Four of these sit on the suction frame of a glass handling robot, 1,600 a year.

- Each spreads the vacuum of one ejector to three suction cups, and carries that ejector.
- Datum: the middle of the top slot of a 40 mm wide aluminium beam. M8 nuts slide in the slot.
- Ejector: 116 mm long and 34 wide, from 7 mm on one side of the slot's middle to 27 on the other. Two M4 x 70 screws pass through its 62 mm height, 20 mm either side of centre and 2 mm off the slot's middle, toward the 27 mm side. Its suction port is 8 mm, at mid-length and 14 mm off the slot's middle on the same side, and seals with an O-ring.
- Cups: 10 mm tubes with G1/4 fittings, 17 mm across flats. Two leave along the beam, one each way, and one leaves sideways.
- The frame's weight counts against the payload.

The block is a 120 mm length of aluminium flat bar, 50 x 30 mm. Its outside needs only the saw; drills and taps do the rest.

It lies flush with one edge of the beam and overhangs the other by 10 mm, so that it carries the ejector's full width.

An 8 mm gallery runs lengthwise, drilled 61 mm from each end so that the two meet. It lies 14 mm off the slot's middle, directly under the ejector's port, and passes the M8 holes and their sunk heads with 5 mm of metal between. The end outlets are tapped into its mouths, and the side outlet breaks into it at mid-length, so no drilling needs a plug.

The ejector covers the two M8 screws that hold the block. Their heads are therefore sunk 10 mm, below the top face. A recess 14 mm wide and 1.5 deep holds the O-ring. The M4 threads are 10 mm deep and stop short of the gallery's level.

The part in build123d (millimetres):

```python
"""Manifold."""

from dataclasses import dataclass
from build123d import *

X, Y, Z = Vector(1, 0, 0), Vector(0, 1, 0), Vector(0, 0, 1)
UP = (Align.CENTER, Align.CENTER, Align.MIN)
PITCH = {3: 0.5, 4: 0.7, 5: 0.8, 6: 1, 8: 1.25, 10: 1.5, 12: 1.75, 16: 2, 20: 2.5, 24: 3}
CLEARANCE = {3: 3.4, 4: 4.5, 5: 5.5, 6: 6.6, 8: 9, 10: 11, 12: 13.5, 16: 17.5, 20: 22, 24: 26}
CAP_HEAD = {3: (5.5, 2.5), 4: (7, 3), 5: (8.5, 4), 6: (10, 5), 8: (13, 6), 10: (16, 8), 12: (18, 10), 16: (24, 14)}  # ISO 4762: head, key
G14, G14_PITCH = 13.16, 1.337  # ISO 228 G1/4


def facing(normal, x=0, y=0, z=0):
    """The plane through a point that looks along one of the axes."""
    return Plane((x, y, z), x_dir=Y if normal.X else X, z_dir=normal)


def corners(u, v, about=(0, 0)):
    return tuple((about[0] + a * u, about[1] + b * v) for a, b in ((1, 1), (-1, 1), (-1, -1), (1, -1)))


@dataclass(frozen=True, eq=False)
class Holes:
    """Like holes, drilled into the face `plane`; tapped to `depth` if they have a pitch."""
    plane: Plane
    points: tuple
    d: float
    depth: float
    pitch: float = 0
    through: bool = False
    counterbore: tuple = ()  # diameter, depth

    def places(self, lift=0.0):
        return [self.plane.location * Pos(u, v, lift) for u, v in self.points]


def tapped(plane, points, size, depth, pitch=None, through=False):
    return Holes(plane, tuple(points), size, depth, pitch or PITCH[size], through)


def clear(plane, points, size, depth, sunk=0):
    return Holes(plane, tuple(points), CLEARANCE[size], depth, 0, True, (CAP_HEAD[size][0] + 1, sunk) if sunk else ())


@dataclass(frozen=True, eq=False)
class Bore:
    """A round seat sunk into the face `plane`, with a lead-in chamfer."""
    plane: Plane
    d: float
    depth: float
    lead: float = 1


@dataclass(frozen=True, eq=False)
class Pad:
    """A machined face, round (d,) or oblong (length, width): what stands over it to `height` is milled off."""
    plane: Plane
    size: tuple
    height: float


@dataclass(frozen=True, eq=False)
class Notch:
    """A 90 degree groove along the x of the face `plane`: the zero of an axis."""
    plane: Plane
    length: float
    depth: float = 2


CENTRE = ((0, 0),)
PROFILE = (40, 80)
MANIFOLD = (120, 50, 30)
GALLERY_Y = 14
MANIFOLD_TOP = facing(Z, z=MANIFOLD[2])
MANIFOLD_HOLES = clear(MANIFOLD_TOP, ((36, 0), (-36, 0)), 8, MANIFOLD[2], 10)
MANIFOLD_OUTLETS = [tapped(plane, CENTRE, G14, 11, G14_PITCH) for plane in (facing(X, 60, GALLERY_Y, 14), facing(Y, 0, 30, 14), facing(-X, -60, GALLERY_Y, 14))]
MANIFOLD_GALLERY = [Holes(MANIFOLD_OUTLETS[k].plane, CENTRE, 8, 61) for k in (0, 2)]
MANIFOLD_INLET = Holes(MANIFOLD_TOP, ((0, GALLERY_Y),), 8, 14, counterbore=(14, 1.5))  # with the recess of the ejector's O-ring
EJECTOR_HOLES = tapped(MANIFOLD_TOP, ((20, 2), (-20, 2)), 4, 10)


def outline(points, plane=Plane.XY):
    """A sketch through corners (u, v), or (u, v, radius) where they are rounded."""
    with BuildSketch() as sketch:
        with BuildLine():
            Polyline([p[:2] for p in points], close=True)
        make_face()
        for u, v, radius in (p for p in points if len(p) > 2):
            fillet(sketch.vertices().sort_by_distance((u, v, 0))[0], radius)
    return plane.location * sketch.sketch.face()


def turned(profile, plane=Plane.XY):
    """The profile (r, z), revolved about the plane's normal."""
    return plane.location * Solid.revolve(outline(profile, Plane.XZ), 360, Axis.Z)


def prism(points, plane, height):
    return Solid.extrude(outline(points, plane), plane.z_dir * height)


def rod(plane, d, height):
    return Solid.make_cylinder(d / 2, height, plane)


def cuts(*features):
    """What the machines take out for these pads, notches, bores and holes."""
    tools = []
    for f in features:
        if isinstance(f, Pad):
            tools.append(rod(f.plane, f.size[0], f.height) if len(f.size) == 1 else prism([(u, v, 10) for u, v in corners(f.size[0] / 2, f.size[1] / 2)], f.plane, f.height))
        elif isinstance(f, Notch):
            tools.append(f.plane.location * prism([(0, -f.depth), (f.depth + 1, 1), (-f.depth - 1, 1)], facing(X, -f.length / 2), f.length))
        elif isinstance(f, Bore):
            mouth = [(f.d / 2, -f.lead), (f.d / 2 + f.lead, 0)] if f.lead else [(f.d / 2, 0)]
            tools.append(turned([(0, -f.depth), (f.d / 2, -f.depth), *mouth, (0, 0)], f.plane))
        else:
            r, core, drilled = f.d / 2, (f.d - f.pitch) / 2, f.depth + 2 * f.pitch
            floor = [(0, -drilled), (core, -drilled), (core, -f.depth)] if f.pitch and not f.through else [(0, -f.depth)]
            mouth = [(r, -f.counterbore[1]), (f.counterbore[0] / 2, -f.counterbore[1]), (f.counterbore[0] / 2, 0)] if f.counterbore else [(r, 0)]
            hole = turned([*floor, (r, -f.depth), *mouth, (0, 0)])
            tools += [place * hole for place in f.places()]
    return tools


def machine(*features):
    """Cuts the features from the part in hand."""
    add(cuts(*features), mode=Mode.SUBTRACT)


with BuildPart() as part:
    with Locations((0, (MANIFOLD[1] - PROFILE[0]) / 2)):
        Box(*MANIFOLD, align=UP)
    machine(MANIFOLD_HOLES, *MANIFOLD_OUTLETS, EJECTOR_HOLES)
    machine(*MANIFOLD_GALLERY)
    machine(MANIFOLD_INLET)

result = part.part
```
